The front half of a round robot has a sliding bumper. Your part closes it from below, keeps it on the chassis and touches furniture first. Origin on the floor under the centre, x forward, z up.

- Bumper: lower edge at z 24, outer radius 173.45, wall 2.2. Six bosses of 5.2 mm end there, with pilots for 2.2 × 9.5 screws, at radius 169 and ±20°, ±45°, ±71°.
- Chassis: ledge facing down at z 21.5, out to radius 164.3, with a round niche of 14.4 mm at each of the bumper's bosses, centred 1.75 mm behind it. A 4 mm pin at x 165, y 0 reaches down to z 18.7, from a lug that runs out to x 168.6.
- Motion: 3.5 mm backward, and 1.2° each way about the pin.
- Two sensors, 16 × 8 mm, look down at radius 157, ±13°. Behind them a caster swings out to x 156.
- The side panels start at x -12.

A knock brings 4.2 kg at 0.31 m/s, about 0.2 J. Make 50,000 a year; scuffs mustn't show.

Scuffs decide the colour and the outline: dark ABS, coloured through, standing out to radius 175.2 so that it touches before the bumper's skin does.

The outer lip is about 1.4 mm thick and climbs to z 32, covering the bumper's lower edge. A 1.7 mm flange runs inward to radius 157 under the chassis ledge with 0.8 mm of play, so the bumper can slide but not lift off. Between ±49 mm it is cut back to radius 165.5, which keeps it out of the sensors' view and off the caster even when pushed in. A tab stays in the middle for the pin; its rear edge, at x 160.5, comes back to 157 and so stays 1 mm ahead of the caster.

The pin's slot is 4.3 mm wide with centres 3.6 mm apart: it stops the forward motion, guides the travel and lets the bumper rock. Six raised seats meet the bosses, with counterbores 2 mm deep for the screw heads. Moulding forms all this without slides, parted where the lower rounding ends.

The model, in CadQuery:

```python
"""Bumper strip."""

import math
import cadquery as cq

DRAFT, TALL = 1.0, 0.6  # degrees: on short faces, on tall ones
CLEAR_S = 2.6
BODY_R = 173
SEAM_Z = 67
SKIRT_Z = 19
BUMPER_X = -4.8
BUMPER_Z = 24
STRIP_R, STRIP_TOP, STRIP_IN, STRIP_STEP_X = 175.2, 32, 157, 2.8
STRIP_SCREW_R = 169
STRIP_ANGLES = (20, -20, 45, -45, 71, -71)
GUIDE_X = 165
GUIDE_D = 4
BUMP = 3.5
LEDGE_Z = 21.5
CLIFF_R = 157
CLIFF_W = 8


def slope(angle):
    return math.tan(math.radians(angle))


def polar(r, angle):
    return r * math.cos(math.radians(angle)), r * math.sin(math.radians(angle))


def wall_r(z):
    """The body's outer radius at a height: it widens downward by the draft."""
    return BODY_R + (SEAM_Z - z) * slope(TALL)


def behind(x, start, end):
    """Everything behind x from start up to end; its front leans forward by the draft."""
    lean = (end - start) * slope(DRAFT)
    return (
        cq.Workplane("XZ")
        .polyline([(-200, start), (x, start), (x + lean, end), (-200, end)])
        .close()
        .extrude(200, both=True)
    )


def discs(points, d, start, end, draft=0):
    """Upright pins that narrow from start to end by the draft."""
    pins = cq.Workplane("XY", origin=(0, 0, start)).pushPoints(points).circle(d / 2)
    return pins.extrude(end - start, taper=draft) if draft else pins.extrude(end - start)


seat, flange = wall_r(BUMPER_Z), LEDGE_Z - 0.8
strip = (
    cq.Workplane("XZ")
    .polyline([
        (STRIP_IN, SKIRT_Z),
        (STRIP_R, SKIRT_Z),
        (STRIP_R - 0.2, STRIP_TOP),
        (seat + 0.2, STRIP_TOP),
        (seat + 0.1, BUMPER_Z),
        (seat - 1.2, BUMPER_Z),
        (seat - 1.3, flange),
        (STRIP_IN, flange),
    ])
    .close()
    .revolve(360, (0, 0, 0), (0, 1, 0))
)
# the outer rims, top and bottom
strip = strip.edges(cq.selectors.RadiusNthSelector(-2)).fillet(0.6)
strip = strip.edges(cq.selectors.RadiusNthSelector(-1)).fillet(2)

strip = strip.cut(behind(BUMPER_X - 0.2, SKIRT_Z, STRIP_TOP + 1))
strip = strip.cut(behind(STRIP_STEP_X, BUMPER_Z, STRIP_TOP + 1))

screws = [polar(STRIP_SCREW_R, angle) for angle in STRIP_ANGLES]
strip = (
    strip.union(discs(screws, 7.4, flange, BUMPER_Z, DRAFT))
    .cut(discs(screws, 4.8, SKIRT_Z, SKIRT_Z + 2, DRAFT))
    .cut(discs(screws, CLEAR_S, SKIRT_Z, BUMPER_Z))
)

# clears the caster and the cliff sensors' view
floor = cq.Workplane("XY", origin=(0, 0, SKIRT_Z))
depth = LEDGE_Z - SKIRT_Z
view = (
    floor.circle(CLIFF_R + CLIFF_W / 2 + BUMP + 1)
    .extrude(depth)
    .intersect(floor.center(100, 0).rect(200, 98).extrude(depth))
    .cut(floor.center((GUIDE_X - 4.5 + 200) / 2, 0).rect(200 - (GUIDE_X - 4.5), 24).extrude(depth))
)
strip = strip.cut(view)

# the guide pin's slot
slot_w = GUIDE_D + 0.3
slot = (
    floor.center(GUIDE_X + (BUMP + 0.3) / 2, 0)
    .slot2D(BUMP + 0.1 + slot_w, slot_w)
    .extrude(depth)
)
strip = strip.cut(slot)

result = strip
```
